On a walking aid worn at the hips, this member joins a hip drive to a frame behind the back, carries the drive's 12 N m reaction and lets the width be set by hand. With x rearward from the hip axis and y inward from the drive's socket, all in mm, the socket takes an 18 x 12 end from x -8 to 14, with an M3 lock screw through its outer side at x 4; the frame's sleeve, bored 18.3 x 12.3, runs along y at x 95.8 with its mouth at y 77. The member slides 5 in and 35 out from there, a fixed M3 stop screw reaches in from the wearer's side at y 139, a hand clamp presses on the upper face with about 800 N, and a cable with a 14 x 5.2 plug must pass inside; 40,000 a year, outdoors.

The cable wants a hollow member and the two sockets want an 18 x 12 section, so this is a rectangular tube. The flat sides also stop it turning in the sleeve under the 12 N m.

The wall is 1.2, which leaves a bore of 15.6 x 9.6 for the plug. One bend of 70 radius joins the two straight ends. At nearly six times the tube's width it can be bent on a mandrel without wrinkling, and the plug still gets round it. The 6061 is bent in the softer T4 temper, then aged to T6 and anodised against sweat and rain.

A slot 43 x 3.2 in the wall facing the wearer runs on the stop screw: 40 of travel plus the screw's 3. It is cut in one wall only, since it weakens the tube. Its end is the place to test under peak torque. A 3.2 hole takes the lock screw.

The part in build123d (millimetres):

```python
"""Waist tube. x runs rearward from the gear case, y toward the wearer's middle."""

import math
from build123d import *

POD_GAP, WIDTH_RANGE = 340, (-5, 35)  # clear width between the pods, and how far each slides in and out
POD_LEAN = 8
BACK_Z = -4
TUBE_H, TUBE_W, TUBE_WALL, TUBE_R, TUBE_BEND_R = 18, 12, 1.2, 2, 70
TUBE_UP, TUBE_Z, TUBE_END = 103, 19, 14  # in the pod, and from the wearer's middle
SEAT_FLOOR = -8
LOCK_X = 4
TUBE_HOLE = 3.2
SLEEVE_STOP_X = 54
WINDOW = (TUBE_H - 2 * TUBE_WALL, TUBE_W - 2 * TUBE_WALL)
BELT_LEAN = 10
BELT_BACK = 106
BOX_STANDOFF = 3
BOX_TUBE_Z = 13.9


def sin(angle):
    return math.sin(math.radians(angle))


def cos(angle):
    return math.cos(math.radians(angle))


TUBE_TWIST = POD_LEAN + BELT_LEAN
TUBE_BACK = (BELT_BACK + BOX_STANDOFF + BOX_TUBE_Z - TUBE_UP * sin(TUBE_TWIST)) / cos(TUBE_TWIST)
TUBE_SPAN = POD_GAP / 2 - BACK_Z + TUBE_Z


def across(*origin):
    return Plane(origin, x_dir=(0, 1, 0), z_dir=(1, 0, 0))


STOP_SLOT_AT, STOP_SLOT_L = TUBE_SPAN - SLEEVE_STOP_X + sum(WIDTH_RANGE) / 2, WIDTH_RANGE[1] - WIDTH_RANGE[0] + 3  # for an M3 screw

with BuildPart() as tube:
    with BuildLine():
        FilletPolyline((SEAT_FLOOR, 0), (TUBE_BACK, 0), (TUBE_BACK, TUBE_SPAN - TUBE_END), radius=TUBE_BEND_R)
    with BuildSketch(Plane.YZ.offset(SEAT_FLOOR)):
        RectangleRounded(TUBE_W, TUBE_H, TUBE_R)
        RectangleRounded(*WINDOW[::-1], TUBE_R - TUBE_WALL, mode=Mode.SUBTRACT)
    sweep()
    add(Solid.make_cylinder(TUBE_HOLE / 2, TUBE_W, Plane((LOCK_X, 0, 0), z_dir=(0, -1, 0))), mode=Mode.SUBTRACT)
    with BuildSketch(across(TUBE_BACK, STOP_SLOT_AT, 0)):
        SlotOverall(STOP_SLOT_L, TUBE_HOLE)
    extrude(amount=-TUBE_W, mode=Mode.SUBTRACT)

result = tube.part
```
